The fixed handle of a pipe shear needs a soft, non-slip layer over its rigid grip carrier. Hands will be wet, muddy or gloved and squeeze with up to 350 N.

Datum: the shear's blade pivot; x and y in the handle's side view, mm. The carrier's ridge follows (7.5, 49.1), (54.1, 32.4; R37.5), (95.7, 55.6; R298.5), (165.6, 84.1). Across, it is round, R9.8, with flanks opening 10° each side. The layer's field is bounded by (29.5, 52), (44.7, 29.9; R15), (61.3, 30; R24), (96, 51; R200), (132, 68; R6.5), (136.3, 85). There the carrier's rim stands 1.5 above the ridge surface. These points hold 12.5 to either side of the handle's middle plane, and the border draws in by 1.5° toward that plane. The carrier is ABS.

On each flank, six rim teeth point into the field at 110°, the first 31 along that border, then every 16.5. Each is 3.25 wide at the border and 2 wide at its end, 2.5 in. 60,000 a year.

The layer must cushion the palm and neither peel nor creep under a hard squeeze. I use TPE of a grade made to bond to ABS, moulded as a second shot onto the carrier, so there is no glue and no separate fitting step.

The skin is 1.5 mm thick and fills the field flush with the rim. That leaves no raised edge for a glove to catch. Its border flows round the six rim teeth on each flank, which lock it against sliding along the handle as well as by adhesion.

Ten cross ribs give the hand a hold along the handle. Each is 13 mm long, 3 mm wide and 0.5 mm high, at a pitch of 7.3 mm. They run across the grip because a squeezing hand tends to slip lengthwise. Their low height keeps them from folding or pressing into the palm.

The section follows the round back, so the wall stays even apart from the ribs. The border stands square to the round surface, round the teeth too, so that the skin ends at its full 1.5 mm. Faces that run straight across the handle would thin it to a sharp edge, over about 2 mm along the flanks and 4 mm at the last tooth, where the wedge is only 32°. At the front end such a face meets the ridge at only 36°, which would thin the skin over 2 mm there too. Such an edge can start to peel.

I ask the carrier's designer to turn the faces of the rim and its teeth square to match, inward from the same outline at the surface. At the front end a square face overhangs by 40° against the pull of the carrier's mould, which runs along the teeth at 110°, so that mould needs a slide there that draws square to the ridge. At the rear end it overhangs by only 2°. There the carrier's face can lean back 3° to clear the pull, which thins the skin over less than 0.1 mm.

The model, in CadQuery:

```python
"""Handle skin."""

from math import cos, radians, sin, tan
import cadquery as cq

DRAFT = 1.5
CHEEK_Z = 12.5
HANDLE_CROWN, HANDLE_R = [(8, 50.5, 0), (54, 34, 36), (95, 57, 300), (165, 85.5, 0)], 11.3
SKIN = 1.5
FLARE = 10
GRIP = dict(crown=HANDLE_CROWN, radius=HANDLE_R, pull=110, keys=(31, 16.5), ribs=(63, 10, 13),
            skin=[(29.5, 52, 0), (44.7, 29.9, 15), (61.3, 30, 24), (96, 51, 200), (132, 68, 6.5), (136.3, 85, 0)])
KEYS, KEY = 6, [(-1.5, -2, 0), (2.5, -1, 0.7), (2.5, 1, 0.7), (-1.5, 2, 0)]
GRIP_RIB_PITCH, GRIP_RIB_W, GRIP_RIB_H = 7.3, 3, 0.5


def path(corners, plane="XY", close=False):
    """Straight lines from corner to corner, joined by tangent arcs."""
    spots, ends = [cq.Vector(x, y) for x, y, _ in corners], []
    for before, spot, after, (_, _, r) in zip(spots[-1:] + spots, spots, spots[1:] + spots[:1], corners):
        come, go = (spot - before).normalized(), (after - spot).normalized()
        back = r * (go - come).Length / (go + come).Length
        ends.append((spot - come * back, spot + go * back, r))
    line = cq.Workplane(plane).moveTo(ends[0][1].x, ends[0][1].y)
    for start, end, r in ends[1:] + ends[:close]:
        line = line.lineTo(start.x, start.y)
        if r:
            line = line.tangentArcPoint((end.x, end.y), relative=False)
    return line.close() if close else line.wire()


def rounded(depth=0, reach=45):
    """A handle's round back, at a depth under the grip's surface; its flanks flare toward the other handle."""
    line, r = path(GRIP["crown"]), GRIP["radius"]
    apex = r - (r - depth) / sin(radians(FLARE))
    wide = (reach - apex) * tan(radians(FLARE))
    along = line.val().tangentAt(0)
    across = cq.Plane(origin=line.val().positionAt(0), xDir=(along.y, -along.x, 0), normal=along)
    section = path([(apex, 0, r - depth), (reach, -wide, 0), (reach, wide, 0)], across, close=True)
    return section.sweep(line, transition="transformed")


def grip_field():
    """What the skin covers, seen from the side. Keys of the carrier reach into the skin."""
    field = (
        path(GRIP["skin"], cq.Plane(origin=(0, 0, -CHEEK_Z)), close=True)
        .extrude(CHEEK_Z, taper=DRAFT)
        .mirror("XY", union=True)
    )
    edge, pull = path(GRIP["skin"]).val(), radians(GRIP["pull"])
    first, step = GRIP["keys"]
    for k in range(KEYS):
        at = edge.positionAt((first + k * step) / edge.Length())
        plane = cq.Plane(origin=at, xDir=(cos(pull), sin(pull), 0), normal=(0, 0, 1))
        field = field.cut(path(KEY, plane, close=True).extrude(CHEEK_Z, both=True))
    return field


def plain_skin():
    """The skin without ribs: the round surface within the field, thickened inward, so that the border stands square to it."""
    block = rounded().intersect(grip_field())
    covered = [face for face in block.faces().vals() if face.normalAt().y > 0.5]  # the border's own faces look down or along the handle
    pieces = [cq.Solid.makeSolid(face.thicken(-SKIN).Shells()[0]) for face in covered]
    return cq.Workplane("XY").newObject(pieces).combine()


def make_skin():
    """The ribs are rooted halfway down the skin."""
    line, (first, count, long) = path(GRIP["crown"]).val(), GRIP["ribs"]
    skin, limit, root = plain_skin(), rounded(-GRIP_RIB_H), rounded(SKIN / 2)
    for k in range(count):
        u = (first + k * GRIP_RIB_PITCH) / line.Length()
        along = line.tangentAt(u)
        plane = cq.Plane(origin=line.positionAt(u), xDir=(0, 0, 1), normal=(-along.y, along.x, 0))
        rib = cq.Workplane(plane).slot2D(long, GRIP_RIB_W).extrude(4, both=True)
        skin = skin.union(rib.intersect(limit).cut(root))
    return skin


result = make_skin()
```
